Behind the three-blade impeller of a waterjet, the water still spins, clockwise in one jet of the craft and anticlockwise in the other; this stage has to straighten it and hold the bush that steadies the shaft's end with about 5 N. Datum is the aft face of the intake duct: its bore is 61 mm, with a locating recess of 65 × 2.5 mm and four M4 threads at 37.5 mm radius, at 45 degrees to the vertical. The bush is 12 mm across with a 20 mm shoulder 19.5 mm aft of the datum, and the impeller's hub is 20 mm. An E-clip on the bush, 20 mm across, sits 0.2 mm ahead of the datum. A nozzle with a spigot of 64.4 × 2.3 mm and ears 4 mm thick follows, clamped by the same screws, M4 × 35. The swirl carries up to 1 N m, in sea water. Quantity: 2,000 a year.

Because the swirl comes from either side, the vanes are straight and axial, and one mould serves both jets. There are five against three blades, so no two blades pass vanes at the same moment.

The part is 22 mm long between its clamped faces. With the nozzle's 4 mm ears, an M4 × 35 screw then reaches 9 mm into the duct. A spigot of 64.4 mm centres it in the duct's recess, and a like recess aft takes the nozzle.

Each vane carries 1,000 / (5 × 20) = 10 N at mid-span. Held only at the outer wall, and taken as 1.4 mm thick throughout like its front edge, it would see about 100 / 6.4 = 16 MPa, which glass-filled nylon bears even when wet. The vanes thicken to 2.2 mm aft, so the mould's core draws forward.

The hub is 20 mm across, in line with the impeller's. Its bore tapers from 12.2 mm aft to 11.8 mm forward, so the bush wedges in from behind. The hub swells when wet and can slacken that grip; the E-clip, which then bears on the hub's flat front face, keeps the bush in.

CAD program (CadQuery, mm):

```python
"""Pump stator. Five straight vanes take the swirl out of either hand's jet, and carry the tail bush.

z runs aft along the shaft and y points up; the datum, the duct's aft face, lies at z = 244.
"""

import math
import cadquery as cq

DUCT_END = 244
TUNNEL_R, REGISTER_R, REGISTER_H, REGISTER_PLAY = 30.4, 32.5, 2.5, 0.3
LUG_R = 37.5
LUG_D = 9.5
HUB_R = 10
VANES = 5
STATOR_L = 22
VANE_T = (1.4, 2.2)
BUSH_D = 12
NOZZLE_Z = DUCT_END + STATOR_L


def sin(degrees):
    return math.sin(math.radians(degrees))


def cos(degrees):
    return math.cos(math.radians(degrees))


def tan(degrees):
    return math.tan(math.radians(degrees))


def polar(radius, degrees):
    return radius * cos(degrees), radius * sin(degrees)


def ring_of(radius, count, start=0):
    return [polar(radius, start + 360 * k / count) for k in range(count)]


def round_piece(*points):
    """A round piece from points (radius, z), revolved about Z."""
    return cq.Workplane("XZ").polyline(points).close().revolve(360, (0, 0, 0), (0, 1, 0))


LUGS = ring_of(LUG_R, 4, 45)


def radial(angle, radius, z):
    """A plane on a jet's round, its z pointing outward."""
    return cq.Plane(origin=(*polar(radius, angle), z), xDir=(0, 0, 1), normal=(*polar(1, angle), 0))


def lug_outline(tube_r):
    """A tube with the pump's four screw lugs."""
    return (
        cq.Sketch()
        .circle(tube_r)
        .push(LUGS)
        .circle(LUG_D / 2)
        .reset()
        .clean()
        .vertices()
        .filter(lambda v: abs(v.Center().Length - tube_r) < 0.01 and abs(v.Center().y) > 1)
        .fillet(1.5)
        .reset()
    )


outline, front = lug_outline(TUNNEL_R + 3.6), DUCT_END - REGISTER_H + 0.2
stator = cq.Workplane("XY", origin=(0, 0, DUCT_END)).placeSketch(outline).extrude(STATOR_L, taper=0.6)
stator = stator.union(
    cq.Workplane("XY", origin=(0, 0, front)).circle(REGISTER_R - REGISTER_PLAY).extrude(REGISTER_H)
)
stator = stator.cut(
    round_piece((0, front), (TUNNEL_R + 0.2, front), (TUNNEL_R - 0.1, NOZZLE_Z - REGISTER_H),
                (REGISTER_R, NOZZLE_Z - REGISTER_H), (REGISTER_R, NOZZLE_Z), (0, NOZZLE_Z))
)

chord = STATOR_L - REGISTER_H
for angle in range(90, 450, 360 // VANES):
    vane = (
        cq.Workplane(radial(angle, HUB_R - 1, DUCT_END))
        .polyline([(0, -VANE_T[0] / 2), (chord, -VANE_T[1] / 2), (chord, VANE_T[1] / 2), (0, VANE_T[0] / 2)])
        .close()
        .extrude(TUNNEL_R + 2 - HUB_R)
    )
    stator = stator.union(vane)

stator = stator.union(
    round_piece((BUSH_D / 2 - 0.1, DUCT_END), (HUB_R - 0.2, DUCT_END),
                (HUB_R, NOZZLE_Z - REGISTER_H), (BUSH_D / 2 + 0.1, NOZZLE_Z - REGISTER_H))
)

# screw holes, narrowing downward
for x, y in LUGS:
    stator = stator.cut(
        cq.Workplane(obj=cq.Solid.makeCone(4.9 / 2 - STATOR_L * tan(0.5), 4.9 / 2, STATOR_L,
                                           cq.Vector(x, y, DUCT_END), cq.Vector(0, 0, 1)))
    )

result = stator
```
